Dirty-water tank for a floor-cleaning robot, 1,500 a year: 36 litres, under 12 kPa of suction. It is also the robot's rear outside, and carries a loop handle that people push.

Coordinates in mm: from the bumper's front, right of centre, above the floor. It stands on a plate at height 242, on M8 screws at (664, ±172) and (735, ±104). M8 screws at (428, ±240), heights 700 and 820, tie it to the frames, which reach 492 back below height 500. The lid's gasket, 170 × 270 inside, seals on a top that rises 10° rearward from (428, 0, 908), centred 140 up that slope. Pipes of 40 mm enter from behind at (644, 166, 818) and through the floor at (612, −98), (722, −60) and (545, −230). A 42 mm hose climbs the right rear flank and a 33 mm one the left; neither may stick out. At its rearmost, the handle's bar is centred on (808, 0, 945). M5 screws in the tank's back hold the lid's two hinges, at ±28 and ±56 from the centre, heights 884 and 904, and a rear panel, at ±108, ±104 and ±74, heights 305, 635 and 862. Two more hold the 33 mm hose's clips. A level switch enters at (452, 75, 578) through a 20 mm hole, and the cable of the handle's buttons at (730.5, 77, 890) through an 8 mm one.

No screw may be wetted, and we cannot mould in metal threads.

A hollow, closed shape this large, at 1,500 a year, suits rotational moulding in HDPE: the mould is cheap and detergent does no harm. The wall is 6 mm and outside corners are rounded 9 mm so that the powder flows.

Suction would dish the flat front wall, so three upright grooves, 40 mm wide and 24 mm deep, divide it, and one stiffens the rear. Between two grooves 110 mm stays flat: 0.012 × 110² / (2 × 6²) = 2 MPa.

The front steps from 500 mm back below to 428 mm above, over the frames. Two channels take the hoses. With its centre on a line from (748, −175, 300) to (681, −175, 844), the 33 mm hose would stand about 24 mm proud of the skin all the way up. The left channel therefore lies 40 mm further forward at height 300 and 48 mm at 844. The hose's centre runs from (708, −176, 300) to (633, −176, 844), which keeps the hose about 2 mm or more inside the skin and its 42 mm end cuff level with it; the hose's designer is asked to lay it on that line. At the floor the channel begins 17 mm behind the boss of the M8 screw at (664, −172). The sunken panels in the flanks are shallow enough to run out ahead of it.

A channel so far forward takes about 0.6 litre, which lifts the 36-litre mark by 0.6 / 0.12 = 5 mm. The level switch's hole is fixed and points up at 39°, so its designer is asked for a switch 5 / sin 39° = 8 mm longer.

The right channel does not sink the 42 mm hose all the way: the inlet at (644, 166, 818) holds the hose so far back that it stands about 20 mm proud at its top. That misses the brief, and no channel cures it while the inlet stays there. The lead engineer must choose: either the hose stays proud, or the inlet and the channel's top move 35 mm forward, with the slot in the debris basket that the inlet pours into, and the level switch is set once more for 36 litres.

A mould of two halves cannot free a closed handle loop. The tank therefore carries only the handle's roots, cut flat for a separate loop to be welded on.

Holes of 22 mm take blind spin-welded bosses with M8 threads, and holes of 15 mm take smaller ones with M5, which keep the screws dry. Pipe holes are 48 mm, for rubber grommets. The mouth, 150 × 250 mm, is routed after moulding and lies inside the gasket.

CAD program (build123d, mm):

```python
"""Recovery tank."""

import math
from functools import cache
from build123d import *

SIDES = (-1, 1)  # left, right
SUB, KEEP = Mode.SUBTRACT, Mode.INTERSECT
X, Y, Z = Vector(1, 0, 0), Vector(0, 1, 0), Vector(0, 0, 1)
FLOOR = 242
EAVE = 908
ROOF = 990
LOW_PLAN = (FLOOR, 24, 798, ((34, 120), (80, 191), (140, 239), (240, 278), (390, 294), (499, 286), (609, 256), (697, 212), (794, 128)))
HIGH_PLAN = (EAVE, 39, 756, ((48, 113), (88, 168), (145, 211), (243, 254), (385, 275), (503, 263), (600, 221), (675, 163), (752, 82)))
BODY = (LOW_PLAN, HIGH_PLAN)
TANK_FRONT = 428
TANK_FOOT = 500
STEP_LOW, STEP_HIGH = 518, 608  # the slanted step in the tank's front
BACK_ROWS = [(FLOOR, 793, 126), (350, 780, 125), (460, 767, 124), (570, 754, 122), (670, 744, 118), (735, 748, 106), (805, 755, 90), (860, 751, 90), (EAVE, 745, 92)]  # z, x, half width
BACK_DEPTH = 14
BACK_SCREWS = [(s * y, z) for y, z in ((104, 635), (108, 305), (74, 862)) for s in SIDES]
TANK_WALL, TANK_R, TANK_SLOPE = 6, 9, 10
TANK_BACK, HINGE_FLAT = BACK_ROWS[-1][1] - BACK_DEPTH - 0.5, 874  # the rear face is flat from this height up, for the hinges
HANDLE_TIP, HANDLE_R, HANDLE_D, HANDLE_SLOPE = (808, 0, 945), 240, 46, 12
HANDLE_ROOT = 686
WELD_U = 130
WELD_STOCK = 8
WING_H, WING_FLARE, WING_BLEND, LOOP_EDGE_R, LOOP_CORNER_R = 64, 8, 4, 16, 18
SUCTION_LOW = (727, 153, FLOOR)
SUCTION_HIGH = (686, 166, 772)
DRAIN_LOW = (708, -176, 300)  # the drain hose's centre, far enough forward to lie inside the skin
DRAIN_HIGH = (633, -176, 844)
CHANNEL_Y = {-1: -152, 1: 129}
INLET = (644, SUCTION_HIGH[1], 818)
MOUTH_U, MOUTH_L, MOUTH_W = 140, 150, 250  # along the tank's top from its front edge
TANK_BOLTS = [(x, s * y) for x, y in ((664, 172), (735, 104)) for s in SIDES]
TANK_TIES = [(s * 240, z) for s in SIDES for z in (700, 820)]  # these take the handle's push to the side frames
STANDPIPE, OUTLET, DUMP = (612, -98), (722, -60), (545, -230)
GROOVE_Y, GROOVE_W, GROOVE_DEPTH, GROOVE_Z = (-150, 0, 150), 40, 24, (272, 878)  # grooves stiffen the front wall against the suction
REAR_GROOVE = [(750, 300), (708, 670, 300), (712, 826)]  # and one the rear wall: its floor
HOLLOW_SHIFT = (27, -14.5, 0)  # the skin, so moved, is the floor of the sunken side panel, which runs out ahead of the hose's channel
FULL_MARK = (452, 75, 578)  # the level switch that trips at 36 litres
INSERTS = {5: (15, 15), 8: (22, 19)}  # blind HDPE bosses with a brass thread, spin-welded into the wall; thread: outside diameter and length
PIPE_PORT = 48
SMALL_PORT = 20
LEAD_PORT = 8
HINGE_AT = (743, 0, 956)
HINGE_Y = 42
LEAF_DROPS = (52, 72)


def xy(z=0):
    return Plane.XY.offset(z)


def xz(y=0):
    return Plane.XZ.offset(-y)


def sin(a):
    return math.sin(math.radians(a))


def cos(a):
    return math.cos(math.radians(a))


def tan(a):
    return math.tan(math.radians(a))


def facing(point, way, across=None):
    """A place at point whose z runs along way."""
    return Plane(origin=Vector(point), z_dir=Vector(way), x_dir=across and Vector(across)).location


def block(x0, x1, y0, y1, z0, z1):
    return Solid.make_box(abs(x1 - x0), abs(y1 - y0), abs(z1 - z0), Plane((min(x0, x1), min(y0, y1), min(z0, z1))))


def peg(a, b, d, d_end=None):
    """A cylinder or cone from a to b."""
    a, b = Vector(a), Vector(b)
    at = Plane(origin=a, z_dir=b - a)
    return Solid.make_cone(d / 2, d_end / 2, (b - a).length, at) if d_end else Solid.make_cylinder(d / 2, (b - a).length, at)


def outline(*corners):
    """A flat face through corners (u, v) or (u, v, radius)."""
    pts, ends = [Vector(c[0], c[1]) for c in corners], []
    for k, c in enumerate(corners):
        a, b = (pts[k - 1] - pts[k]).normalized(), (pts[(k + 1) % len(pts)] - pts[k]).normalized()
        r, half = c[2] if len(c) > 2 else 0, a.get_angle(b) / 2
        ends.append((pts[k] + a * (r / tan(half)), pts[k] + (a + b).normalized() * (r / sin(half) - r), pts[k] + b * (r / tan(half))) if r else (pts[k],))
    edges = []
    for this, following in zip(ends, ends[1:] + ends[:1]):
        edges += [Edge.make_three_point_arc(*this)] if len(this) > 1 else []
        edges += [Edge.make_line(this[-1], following[0])] if (this[-1] - following[0]).length > 1e-6 else []
    return Face(Wire(edges))


def pad(u, v, w, h, r=0):
    """A rectangle about (u, v) with round corners."""
    return outline(*[(u + i * w / 2, v + j * h / 2, r) for i, j in ((-1, -1), (1, -1), (1, 1), (-1, 1))])


def beside(path, gap):
    """The path moved to its left by gap, with its radii following."""
    pts, out = [Vector(c[0], c[1]) for c in path], []
    ways = [(b - a).normalized() for a, b in zip(pts, pts[1:])]
    for k, c in enumerate(path):
        a, b = ways[max(k - 1, 0)], ways[min(k, len(ways) - 1)]
        p = pts[k] + Z.cross(a + b) * (gap / (1 + a.dot(b)))
        out.append((p.X, p.Y, c[2] - math.copysign(1, a.cross(b).Z) * gap) if len(c) > 2 else (p.X, p.Y))
    return out


def slab(plane, face, a, b):
    """The face, drawn on plane(a), carried to plane(b)."""
    return Solid.extrude(plane(a) * face, plane(b).origin - plane(a).origin)


def taper(*sections):
    """A ruled loft through (plane, face) pairs."""
    return Solid.make_loft([(plane * face).outer_wire() for plane, face in sections], ruled=True)


def turned(*corners):
    """A body of revolution about z through corners (diameter, z) or (diameter, z, radius)."""
    return Solid.revolve(Plane.XZ * outline(*[(c[0] / 2, *c[1:]) for c in corners]), 360, Axis.Z)


def bore(places, d, depth=None):
    """Holes down the -z of each place, from 0.5 above it, in the part that is being built."""
    add([place * Solid.make_cylinder(d / 2, (depth or 12) + 0.5, xy(-(depth or 12))) for place in places], mode=SUB)


def on(points, way=Z):
    return [facing(p, way) for p in points]


def creases(part, edges, outside):
    """Those of the edges that are sharp outside, or sharp inside, corners of the part."""
    sharp, sides = [], {}
    for face in part.faces():
        for edge in face.edges():
            sides.setdefault(edge, []).append((face, edge))
    for edge in edges:
        normals, way = [face.normal_at(edge @ 0.5) for face, _ in sides[edge]], sides[edge][0][1] % 0.5
        if len(normals) == 2 and normals[0].get_angle(normals[1]) > 25 and (normals[0].cross(normals[1]).dot(way) > 0) == outside:
            sharp.append(edge)
    return sharp


def handed(part, side):
    return part if side > 0 else part.mirror(Plane.XZ)


def flank(plans, z, inset=0):
    """The right side's curve at height z, inset along the wall's normal, with the x of nose and tail."""
    low, high = plans
    f, rise = (z - low[0]) / (high[0] - low[0]), high[0] - low[0]
    steps = [0]
    for p, q in zip(low[3], low[3][1:]):
        steps.append(steps[-1] + math.dist(p, q))
    leans = [Vector(*q) - Vector(*p) for p, q in zip(low[3], high[3])]
    pts = [Vector(*p, z) + lean * f for p, lean in zip(low[3], leans)]
    curve = Edge.make_spline(pts, parameters=steps).geom_adaptor()
    inward = [Vector(curve.DN(s, 1)).normalized().cross(Z) for s in steps]
    pts = [p + n * (inset * math.hypot(1, lean.dot(n) / rise)) for p, n, lean in zip(pts, inward, leans)]
    nose, tail = (low[i] + (high[i] - low[i]) * f + way * inset * math.hypot(1, (high[i] - low[i]) / rise) for i, way in ((1, 1), (2, -1)))
    return Edge.make_spline(pts, parameters=steps), nose, tail


@cache
def hull(plans, inset, z0, z1):
    wires = []
    for z in (z0, z1):
        right, nose, tail = flank(plans, z, inset)
        left = right.mirror(Plane.XZ)
        wires.append(Wire([Edge.make_three_point_arc(left @ 0, (nose, 0, z), right @ 0), right, Edge.make_three_point_arc(right @ 1, (tail, 0, z), left @ 1), left]))
    return Solid.make_loft(wires, ruled=True)


def body(inset):
    return hull(BODY, inset, FLOOR - 40 + inset, ROOF - inset)


def skin_y(x, z, plans=BODY):
    """Half width of the skin."""
    curve, lo, hi = flank(plans, z)[0], 0, 1
    for _ in range(22):
        lo, hi = ((lo + hi) / 2, hi) if (curve @ ((lo + hi) / 2)).X < x else (lo, (lo + hi) / 2)
    return (curve @ lo).Y


@cache
def back_row(z):
    """x of the rear panel's crown, and its half width."""
    curve, lo, hi = Edge.make_spline([Vector(x, half, h) for h, x, half in BACK_ROWS]), 0, 1
    for _ in range(22):
        lo, hi = ((lo + hi) / 2, hi) if (curve @ ((lo + hi) / 2)).Z < z else (lo, (lo + hi) / 2)
    return (curve @ lo).X, (curve @ lo).Y


def tank_back(z):
    return TANK_BACK if z > BACK_ROWS[-3][0] else back_row(z)[0] - BACK_DEPTH - 0.5


TANK_TOP = Location((TANK_FRONT, 0, EAVE), (0, -TANK_SLOPE, 0))
HANDLE_PLANE = Location(HANDLE_TIP, (0, -HANDLE_SLOPE, 0)) * Location((-HANDLE_R, 0, 0))
TANK_EDGE = [(TANK_FRONT, ROOF + 20), (TANK_FRONT, STEP_HIGH, 40), (TANK_FOOT, STEP_LOW, 40), (TANK_FOOT, FLOOR - 60)]


def ahead_of_back(shift):
    """All that lies in front of the tank's rear face, moved rearward by shift."""
    pts = [Vector(x - BACK_DEPTH - 0.5 + shift, z) for z, x, _ in BACK_ROWS[:-2]] + [Vector(TANK_BACK + shift, HINGE_FLAT)]
    curve = Edge.make_spline(pts, [(pts[1] - pts[0]).normalized(), Y])
    a, b = curve @ 0, curve @ 1
    rest = [b, Vector(b.X, ROOF + 40), Vector(300, ROOF + 40), Vector(300, FLOOR - 50), Vector(a.X + 6, FLOOR - 50), a]
    return slab(xz, Face(Wire([curve, *[Edge.make_line(p, q) for p, q in zip(rest, rest[1:])]])), -340, 340)


def soft_block(x0, x1, y0, y1, z0, z1, r, grow, rise=0):
    """A round-cornered pocket, whose ceiling rises to the rear at the mould's slope."""
    ends = x0 - grow, x1 + grow
    box = slab(xz, outline(*[(x, z0 - grow) for x in ends], *[(x, z1 + grow / cos(rise) + (x - x0) * tan(rise)) for x in ends[::-1]]), min(y0, y1) - grow, max(y0, y1) + grow)
    return box.fillet(r + grow, box.edges())


def hose_frame(low, high):
    return Location((low[0], 0, low[2]), (0, math.degrees(math.atan2(high[0] - low[0], high[2] - low[2])), 0))


def side_hollow(inset):
    """The sunken panel on the right side: steep at its front, running out toward the rear."""
    x, z = 590, 520
    y = skin_y(x, z)
    at = Plane(origin=(x, y, z), x_dir=(20, skin_y(x + 10, z) - skin_y(x - 10, z), 0), z_dir=Vector(0, skin_y(x, z + 50) - skin_y(x, z - 50), 100).cross(Vector(20, skin_y(x + 10, z) - skin_y(x - 10, z), 0)))
    edge = [(150, -265), (0, -226, 60), (-24, -165, 40), (-24, 180, 30), (150, 180)]
    scoop = taper((at.offset(-12 - inset * 1.04), outline(*beside(edge, -14))), (at.offset(12 - inset * 1.04), outline(*beside(edge, 70))))
    return scoop.cut(Location(HOLLOW_SHIFT) * body(inset))


def wing(inset, u0, u1):
    """The loop handle and the rib that carries its line along the tank's sides, from u0 to u1 behind its centre."""
    r, half = HANDLE_D / 2 - inset, WING_H / 2 - inset
    tip = HANDLE_R + r / sin(WING_FLARE)
    neck = 2 * (tip - half / tan(WING_FLARE))
    root = (HANDLE_ROOT - HANDLE_PLANE.position.X) / cos(HANDLE_SLOPE) - inset
    loop = peg((0, 0, -WING_H), (0, 0, WING_H), 2 * (HANDLE_R - r)).rotate(Axis.Z, 180) & block(root, 300, -300, 300, -WING_H, WING_H)
    loop = loop.fillet(LOOP_CORNER_R + inset, loop.edges().filter_by(Axis.Z))
    with BuildPart() as rib:
        add(turned((0, -half), (neck, -half), (2 * tip, 0, r), (neck, half), (0, half)).rotate(Axis.Z, 180))
        add(loop, mode=SUB)
        fillet([e for e in rib.edges(Select.NEW) if abs((e @ 0.5).Z) > r], LOOP_EDGE_R - inset)
    return HANDLE_PLANE * (rib.part.solid() & block(u0 + inset, u1 - inset, -300, 300, -WING_H, WING_H))


def groove(floor, y, way, inset):
    """An upright groove at y with round ends. Its floor (x, z) has the tank to its left, and it opens toward way along x."""
    (x0, z0), (x1, z1), out = floor[0], floor[-1], 80 * way
    path = beside([(x0 + out, z0 - 40 * way), (x0, z0, 30), *floor[1:-1], (x1, z1, 30), (x1 + out, z1 + 40 * way)], inset)
    profile = outline(*path, *[(x0 + 2 * out, z) for _, z in (path[-1], path[0])])
    cut = slab(xz, profile, y - GROOVE_W / 2 - inset, y + GROOVE_W / 2 + inset)
    return cut.fillet(6 + inset, [e for e in cut.edges() if abs((e @ 0).Y - (e @ 1).Y) < 1 and all(abs((e @ t).X - x0 - 2 * out) > 1 for t in (0, 1))])


FRONT_GROOVE = beside([(TANK_FRONT, GROOVE_Z[1]), *TANK_EDGE[1:3], (TANK_FOOT, GROOVE_Z[0])], GROOVE_DEPTH)


@cache
def tank_form(inset):
    edge = beside(TANK_EDGE, inset)
    with BuildPart() as tank:
        add(body(inset))
        add(ahead_of_back(-inset), mode=KEEP)
        add(slab(xz, outline(*edge, (900, FLOOR - 60), (900, ROOF + 20)), -330, 330), mode=KEEP)
        add([TANK_TOP * block(-60, 500, -330, 330, -inset, 300), block(400, 900, -330, 330, 0, FLOOR + inset)], mode=SUB)
        add([handed(side_hollow(inset), s) for s in SIDES], mode=SUB)
        add(hose_frame(SUCTION_LOW, SUCTION_HIGH) * soft_block(-26, 140, CHANNEL_Y[1], 330, -60, 560, 12, inset), mode=SUB)
        add(soft_block(INLET[0], 830, CHANNEL_Y[1] + 1, 330, 738, 858, 8, inset, HANDLE_SLOPE), mode=SUB)
        add(hose_frame(DRAIN_LOW, DRAIN_HIGH) * soft_block(-24, 140, CHANNEL_Y[-1], -330, -110, 556, 12, inset, 5), mode=SUB)
        add([groove(FRONT_GROOVE, y, -1, inset) for y in GROOVE_Y] + [groove(REAR_GROOVE, 0, 1, inset)], mode=SUB)
    form = tank.part.solid()
    form = form.fillet(TANK_R - inset, creases(form, form.edges(), True)).fuse(wing(inset, -95, WELD_U + WELD_STOCK)).solid()
    roots = [e for e in form.edges() if TANK_FOOT < (e @ 0.5).X < HANDLE_ROOT + 20 and abs((HANDLE_PLANE.inverse() * Location(e @ 0.5)).position.Z) < WING_H / 2]
    return form.fillet(WING_BLEND + inset, creases(form, roots, False))


def clip_places():
    low, high = Vector(DRAIN_LOW), Vector(DRAIN_HIGH)
    return [low + (high - low) * f for f in (0.05, 0.84)]


TANK_SEATS = {  # the faces of the inserts, by what they hold
    "floor": on([(*p, FLOOR) for p in TANK_BOLTS], -Z), "ties": on([(TANK_FRONT, *p) for p in TANK_TIES], -X),
    "panel": on([(tank_back(z) + 1.5, y, z) for y, z in BACK_SCREWS], X), "clips": on([(p.X, CHANNEL_Y[-1], p.Z) for p in clip_places()], -Y),
    "hinges": on([(TANK_BACK, s * HINGE_Y + dy, HINGE_AT[2] - drop) for s in SIDES for drop in LEAF_DROPS for dy in (-14, 14)], X)}
TANK_INSERTS = [(place, 8 if name in ("floor", "ties") else 5) for name, places in TANK_SEATS.items() for place in places]
HANDLE_WAY = facing((TANK_BACK, 77, 890), X)  # for the buttons' lead, behind the rear panel


def tank_ports():
    """Each hole in the recovery tank with its diameter."""
    pipes = [facing(INLET, X), *on([(*p, FLOOR) for p in (STANDPIPE, OUTLET, DUMP)], -Z)]
    return [*[(place, PIPE_PORT) for place in pipes], (facing(FULL_MARK, (STEP_LOW - STEP_HIGH, 0, TANK_FRONT - TANK_FOOT)), SMALL_PORT), (HANDLE_WAY, LEAD_PORT),
            *[(place, INSERTS[size][0]) for place, size in TANK_INSERTS]]


with BuildPart() as tank:
    add(tank_form(0))
    add(tank_form(TANK_WALL), mode=SUB)
    add(TANK_TOP * slab(xy, pad(MOUTH_U, 0, MOUTH_L, MOUTH_W, 30), -TANK_WALL - 2, 2), mode=SUB)
    for place, d in tank_ports():
        bore([place], d, TANK_WALL + 3)
    add([HANDLE_PLANE * block(WELD_U, WELD_U + 20, s * 158, s * 250, -40, 40) for s in SIDES], mode=SUB)  # weld faces

result = tank.part
```
